At the lower end of a motor's 6 mm shaft, a countersunk M3 screw with a 6 mm head must clamp a circlip against a bearing's inner ring with 1 kN. Heights are from the flat arm plate that closes the motor below: the shaft ends at 2.2 mm and the clip's lower face is at 3.1. Everything here turns at 6,482 rpm and can sink by 0.15 mm without touching the plate. The bearing's seat leaves a room of 19 mm diameter. Rain can reach it. 3,000 are used a year.

The screw's force has to go round the shaft's end, not into it. The washer is therefore a cup: a recess of 6.1 mm bore and 1.2 mm depth slips over the shaft and centres the washer, and its skirt presses on the clip. The recess's floor stays 0.3 mm off the shaft, which takes up the bearings' width tolerances.

With an overall height of 2.7 mm the outer face lies 0.4 mm from the plate, more than the rotor can sink. The countersink takes the screw's head flush. Where the load passes from the countersink into the skirt, the metal is 1.35 mm thick, and 1 kN shears it at 39 MPa, so 6061-T6 is strong enough at 10 mm diameter. Recess and outside are turned together from bar, so they run true. Black anodising protects it from water.

The part in CadQuery (millimetres):

```python
"""End washer, skirt upward. Heights here are from its outer face, which lies 0.4 above the arm plate."""

import cadquery as cq

EDGE = 0.2  # broken edge
SHAFT_D = 6
WASHER_D, WASHER_T, WASHER_HOLE = 10, 1.5, 4
WASHER_SKIRT, WASHER_PLAY = 1.2, 0.1  # skirt that centres it on the shaft and presses on the clip
END_HEAD_D = 6
END_HEAD_RIM = 0.2

height, recess_r = WASHER_T + WASHER_SKIRT, (SHAFT_D + WASHER_PLAY) / 2

# Half section through the axis, from (radius, height) points.
washer = (
    cq.Workplane("XZ")
    .polyline([
        (END_HEAD_D / 2 + END_HEAD_RIM, 0), (WASHER_D / 2 - EDGE, 0), (WASHER_D / 2, EDGE), (WASHER_D / 2, height), (recess_r, height),
        (recess_r, WASHER_T), (WASHER_HOLE / 2, WASHER_T), (WASHER_HOLE / 2, END_HEAD_RIM + (END_HEAD_D - WASHER_HOLE) / 2)])
    .close()
    .revolve(360, (0, 0, 0), (0, 1, 0))
)

result = washer
```
